One nut has to clamp a screw into its hollow shaft and preload the pair of thrust bearings on that shaft. Zero is the rear face of the rear bearing's inner ring, which spans 30 to 40 mm diameter.

The screw's M16 × 1.5 tail comes through the middle, with a 5 mm wide keyway cut along it through the thread. The shaft's end face, from 17 to 30 mm diameter, lies 1 mm ahead of zero. A resolver starts 11 mm behind zero, and the bore around you is 52 mm.

The joint needs about 11 kN of clamp load and sees a further 5 kN pull, or 16 kN for a moment if the actuator's rod hits its rear stop. It spins at 3,500 rpm, reverses at every weld and must not work loose. Fitters reach it only from the rear. Plan on 500 a year.

With 11 mm of depth and access only from behind, hexagon flats would be hard to reach. I use a round nut, 40 mm across and 10 mm long, with two 4 mm holes on a 29 mm circle for a pin spanner. It is turned and tapped from 42CrMo4 bar.

The nut rubs on the bearing's ring at a mean radius of 17 mm, much further out than an ordinary M16 nut, so it needs more torque. With friction of 0.15, each newton of clamp load takes 0.16 × 1.5 + 0.15 × (0.58 × 15 + 17) = 4.1 N mm. Tightened to 45 N m it gives 45 / 0.0041 = 11 kN. Even if the whole 16 kN jolt came on top, the thread, less the keyway's 5 mm, would see 27,000 / (0.75 × (π × 14.4 − 5) × 10) = 89 MPa in shear.

Two M4 set screws run through the nut on a 24 mm circle. That puts them over the shaft's end face, so they push against the shaft and load the nut's thread. This locks it without a tab washer, which the depth has no room for.

The model, in FreeCAD:

```python
"""Lock nut."""

import math
import FreeCAD as App
import Part
from FreeCAD import Vector

LEAD = 1  # chamfer on the nut's outer edges
TAIL_M = 16
LOCK_NUT_D, LOCK_NUT_L, LOCK_PIN_D, LOCK_PIN_PCD, LOCK_PIN_DEPTH = 40, 10, 4, 29, 5  # tightened to 45 N m
LOCK_SCREW_PCD = 24
GRUB_M = 4


def around(pcd, angles):
    return [(pcd / 2 * math.cos(math.radians(a)), pcd / 2 * math.sin(math.radians(a))) for a in angles]


def blind_hole(d, depth, x, y):
    return Part.makeCylinder(d / 2, depth, Vector(x, y, LOCK_NUT_L - depth))


LOCK_PIN_POINTS = around(LOCK_PIN_PCD, [0, 180])
LOCK_SCREW_POINTS = around(LOCK_SCREW_PCD, [90, 270])

nut = Part.makeCylinder(LOCK_NUT_D / 2, LOCK_NUT_L)
nut = nut.makeChamfer(LEAD, [e for e in nut.Edges if isinstance(e.Curve, Part.Circle)])

holes = [Part.makeCylinder(TAIL_M / 2, LOCK_NUT_L)]
holes += [blind_hole(LOCK_PIN_D, LOCK_PIN_DEPTH, x, y) for x, y in LOCK_PIN_POINTS]  # for a pin spanner
holes += [blind_hole(GRUB_M, LOCK_NUT_L, x, y) for x, y in LOCK_SCREW_POINTS]

result = nut.cut(holes)
Part.show(result)
```
